- Carries a pair of soft fingers on a hub and feeds both with air, 280 kPa at most. One shape must serve left and right.
- Datum: a point 9.5 mm out from the hub's flat (x = -9.5) and 6.1 mm under its disc.
- Hub: slot 8 mm wide, roof at z = -8.9, with an M4 thread up into it at x = -14. Air tube 5.85 mm across at y = -6.5, z = -5.4, standing 3.9 mm out.
- Fingers: their seat rises outward at 36° and ends at x = 3.5, z = -4.9, where the cuff curves up. From there, along the seat: M3 thread 5 mm inward; air holes beside it at y = ±6.5; a pilot 19.35 x 4.85 mm round them that must stop 0.8 mm above the seat; a soft lip that seals on the seat, 0.5 to 1.7 mm outside the pilot; two 1.5 mm pins 5.5 mm outward, y = ±8.5, ending 5.5 mm above it and pushing with 48 N together.
- 1,000 a year.

The side view is a constant wedge, so I profile it on end from 6061-T6 flat bar. The lug is milled from the back, which leaves its root square for the edge of the hub's slot. The pocket and the notches are milled too, and so are the spot faces of the feed holes and the flat seat under the tension screw's washer. The rest is drilled.

A nose of 6 mm radius ends the seat and carries a 4.2 mm gallery on its axis. Air comes through the socket into the first feed hole, up to the gallery and down the second feed hole. The gallery runs through all 28 mm and has an M5 thread for a plug at each end. The piece works on either side when turned round.

The pocket is 19.5 x 5 mm and 0.8 mm deep. The pilot bottoms there, and so the pocket sets how far the cuff is squeezed. The tension screw's hole passes the gallery with 1.2 mm of wall. Two flat-ended notches in the nose take the pins.

The lug is 7.7 mm wide and 3.5 mm thick, flush with the heel. The 0.1 mm gap under the disc makes sure that the lug seats first.

The part in FreeCAD (millimetres):

```python
"""Finger mount. Its origin is the brief's datum; the hub's sizes, from HUB_FLAT to NOSE_X, count from the hub's axis and the underside of its disc."""

import FreeCAD as App
import Part
from FreeCAD import Vector
from math import cos, radians, sin, tan

TAP_DRILL = {3: 2.5, 4: 3.3, 5: 4.2, 6: 5.0, 8: 6.8, 10: 8.5}
CLEAR = {3: 3.4, 4: 4.5}
LEAD = 0.4  # lead-in chamfer of bores and spigots
EDGE = 0.3  # broken edges
AIR_D = 2.5  # air drillings
PORT = 5  # pneumatic port M5 x 0.8
HUB_FLAT = 9.5
SOCKET_D, SOCKET_DEEP, SOCKET_Y, SOCKET_Z = 6, 4, 6.5, -11.5
SLOT_W, SLOT_Z = 8, -15  # across the hub's lower end, for the lugs of both finger mounts
MOUNT_SCREW_X = 5
NOSE_X, NOSE_R, MOUNT_L, SEAT_ANGLE, HEEL_R = 19, 6, 28, 36, 2
MOUNT_GAP = 0.1  # under the hub's disc, so that the lug seats
MOUNT_BACK, NOSE_Z = HUB_FLAT - NOSE_X, -NOSE_R - MOUNT_GAP
HEEL_Z = MOUNT_BACK * tan(radians(SEAT_ANGLE)) - NOSE_R / cos(radians(SEAT_ANGLE))  # before rounding
LUG_W, LUG_L, LUG_TOP = SLOT_W - 0.3, HUB_FLAT - 0.2, SLOT_Z - NOSE_Z
LUG_LOW = HEEL_Z + HEEL_R / tan(radians(45 - SEAT_ANGLE / 2)) - HEEL_R  # flush with the heel
PLUG_THREAD_DEEP = 6.2
FEED_X = -1
FEED_SPOT_D, FEED_SPOT_Z = 3, -5.8  # a spot face in the pocket's sloping floor starts each feed hole square, clear of the sealing lip
CROSS_DEEP = FEED_X - MOUNT_BACK - 0.2  # from the socket into the feed hole
CLAMP_X = -5
POCKET_W = 5
POCKET_L = 19.5
POCKET_DEEP = 0.8
NOTCH_D = 2.5
NOTCH_TOP = 5.5
STAY_X, STAY_Y = 5.5, 8.5
STAYS = [(STAY_X, -STAY_Y), (STAY_X, STAY_Y)]
TENSION_SEAT = 9.6
TENSION_BORE_D = 7.5
UP, DOWN = Vector(0, 0, 1), Vector(0, 0, -1)
SEAT = App.Placement(Vector(0, 0, 0), App.Rotation(Vector(0, 1, 0), -SEAT_ANGLE)) * App.Placement(
    Vector(0, 0, -NOSE_R), App.Rotation()
)  # the finger's frame in the mount's


def point(d):
    """Length of a 140 degree drill point."""
    return d / 2 * tan(radians(20))


def hole(part, at, way, d, depth, lead=0.0, tip=0.0):
    """Cuts a hole from a point along a direction, with a lead-in chamfer and a drill point."""
    tool = Part.makeCylinder(d / 2, depth, at, way)
    if lead:
        tool = tool.fuse(Part.makeCone(d / 2 + lead, d / 2, lead, at, way))
    if tip:
        tool = tool.fuse(Part.makeCone(d / 2, 0, tip, at + way * depth, way))
    return part.cut(tool)


def mount_outline():
    """The mount's wedge from the front, with its nose and heel rounded."""
    y = -MOUNT_L / 2

    def on_arc(x, z, r, angle):
        return Vector(x + r * cos(radians(angle)), y, z + r * sin(radians(angle)))

    heel = (MOUNT_BACK + HEEL_R, LUG_LOW + HEEL_R, HEEL_R)
    nose = (0, 0, NOSE_R)
    corner = Vector(MOUNT_BACK, y, NOSE_R)
    heel_start, heel_end = on_arc(*heel, 180), on_arc(*heel, 270 + SEAT_ANGLE)
    nose_start, nose_end = on_arc(*nose, SEAT_ANGLE - 90), on_arc(*nose, 90)
    edges = [
        Part.LineSegment(corner, heel_start).toShape(),
        Part.Arc(heel_start, on_arc(*heel, 225 + SEAT_ANGLE / 2), heel_end).toShape(),
        Part.LineSegment(heel_end, nose_start).toShape(),
        Part.Arc(nose_start, on_arc(*nose, SEAT_ANGLE / 2), nose_end).toShape(),
        Part.LineSegment(nose_end, corner).toShape(),
    ]
    return Part.Face(Part.Wire(edges))


mount = mount_outline().extrude(Vector(0, MOUNT_L, 0))
ends = [e for e in mount.Edges if abs(abs(e.CenterOfMass.y) - MOUNT_L / 2) < 1e-4]
mount = mount.makeChamfer(EDGE, ends)

# lug that slides into the hub's slot
x0, x1, w, c = MOUNT_BACK - LUG_L, MOUNT_BACK + HEEL_R, LUG_W / 2, 2 * LEAD
corners = [(x0 + c, -w), (x1, -w), (x1, w), (x0 + c, w), (x0, w - c), (x0, -w + c), (x0 + c, -w)]
lug = Part.Face(Part.makePolygon([Vector(x, y, LUG_LOW) for x, y in corners]))
mount = mount.fuse(lug.extrude(Vector(0, 0, LUG_TOP - LUG_LOW))).removeSplitter()
mount = hole(mount, Vector(MOUNT_SCREW_X - NOSE_X, 0, LUG_LOW), UP, CLEAR[4], LUG_TOP - LUG_LOW)

# pocket for the root clamp's pilot
r, h = POCKET_W / 2, (POCKET_L - POCKET_W) / 2
a, b = Vector(CLAMP_X + r, h, 0), Vector(CLAMP_X - r, h, 0)
c, d = Vector(CLAMP_X - r, -h, 0), Vector(CLAMP_X + r, -h, 0)
slot = Part.Wire([
    Part.Arc(a, Vector(CLAMP_X, h + r, 0), b).toShape(),
    Part.LineSegment(b, c).toShape(),
    Part.Arc(c, Vector(CLAMP_X, -h - r, 0), d).toShape(),
    Part.LineSegment(d, a).toShape(),
])
pocket = Part.Face(slot).extrude(Vector(0, 0, POCKET_DEEP))
mount = mount.cut(pocket.transformed(SEAT.toMatrix()))

mount = hole(mount, Vector(0, -MOUNT_L / 2, 0), Vector(0, 1, 0), TAP_DRILL[PORT], MOUNT_L)  # gallery
for side in (1, -1):
    mount = hole(mount, Vector(0, side * MOUNT_L / 2, 0), Vector(0, -side, 0), PORT, PLUG_THREAD_DEEP, EDGE)
    feed = Vector(FEED_X, side * SOCKET_Y, FEED_SPOT_Z)
    mount = hole(mount, feed, DOWN, FEED_SPOT_D, NOSE_R)
    mount = hole(mount, feed, UP, AIR_D, -FEED_SPOT_Z)
mouth = Vector(MOUNT_BACK, -SOCKET_Y, SOCKET_Z - NOSE_Z)
mount = hole(mount, mouth, Vector(1, 0, 0), SOCKET_D, SOCKET_DEEP, LEAD)
mount = hole(mount, mouth, Vector(1, 0, 0), AIR_D, CROSS_DEEP, tip=point(AIR_D))
seat_dir = SEAT.Rotation.multVec(UP)
mount = hole(mount, SEAT.multVec(Vector(CLAMP_X, 0, 0)), seat_dir, CLEAR[3], TENSION_SEAT)
mount = hole(mount, SEAT.multVec(Vector(CLAMP_X, 0, TENSION_SEAT)), seat_dir, TENSION_BORE_D, 2 * NOSE_R)
for x, y in STAYS:
    mount = hole(mount, SEAT.multVec(Vector(x, y, 0)), seat_dir, NOTCH_D, NOTCH_TOP)

result = mount.removeSplitter()
Part.show(result)
```
